People walk past these fans all day, so each needs a guard on its outlet. The fan has a 384 mm bore and blows about 3,000 m³/h toward the aisle. Its blades begin some 40 mm behind the guard.

Measured from the fan's centre, four M5 studs stand on a 215 mm radius at 45 degrees. They come from the housing's front sheet, and the fan's lugs go on the same studs, so the guard is held between the two. A partition's lip passes 202 mm below the centre. No 12 mm finger may get through, even when pressed with 10 N, and the air should lose as little as possible. Four per cooler, 2,000 a year.

Finger safety wants narrow slots, and air flow wants little metal between them. Rings do both: 18 slots, each 7 mm wide, with 2 mm webs leave about 68% of the bore open.

One flat disc of 2 mm S355, laser cut and powder coated, makes the whole guard. Webs no narrower than the sheet is thick cut cleanly. Four 16 mm struts run from the hub toward the studs. Further out the rings would span too far, so four 6 mm ribs start at 103 mm radius and keep every free arc under about 145 mm. Taken as a straight bar, such an arc bears 10 N at 10 × 144 / 8 / 1.33 mm³ = 135 MPa. Its curve adds some twist, hence the stronger steel.

The disc is 400 mm across, which covers the bore's edge and clears the partition by 2 mm. Four ears with 6.6 mm holes reach the studs.

The model, in CadQuery:

```python
"""Grille."""

import cadquery as cq

GRILLE_T = 2
M6_CLEAR = 6.6
STUD_R = 215
GRILLE_D, GRILLE_HUB, RINGS, RING_PITCH, RING_WEB, STRUT_W, RIB_W, RIB_R = 400, 64, 18, 9, 2, 16, 6, 103

slots = cq.Workplane("XY")
for i in range(RINGS, 0, -1):
    ring = (
        cq.Workplane("XY")
        .circle(GRILLE_HUB / 2 + i * RING_PITCH - RING_WEB)
        .circle(GRILLE_HUB / 2 + (i - 1) * RING_PITCH)
        .extrude(GRILLE_T)
    )
    slots = slots.add(ring)
slots = slots.combine()

for angle in (45, 135):
    strut = (
        cq.Workplane("XY")
        .transformed(rotate=(0, 0, angle))
        .rect(GRILLE_D, STRUT_W)
        .extrude(GRILLE_T)
    )
    slots = slots.cut(strut)

ribs = (
    cq.Workplane("XY")
    .polarArray(RIB_R + GRILLE_D / 4, 0, 360, 4)
    .rect(GRILLE_D / 2, RIB_W)
    .extrude(GRILLE_T)
)
slots = slots.cut(ribs)

grille = (
    cq.Workplane("XY")
    .circle(GRILLE_D / 2)
    .extrude(GRILLE_T)
    .polarArray(STUD_R - 15, 45, 360, 4)
    .slot2D(30 + 22, 22)
    .extrude(GRILLE_T)
    .polarArray(STUD_R, 45, 360, 4)
    .circle(M6_CLEAR / 2)
    .cutThruAll()
    .cut(slots)
)

result = grille
```
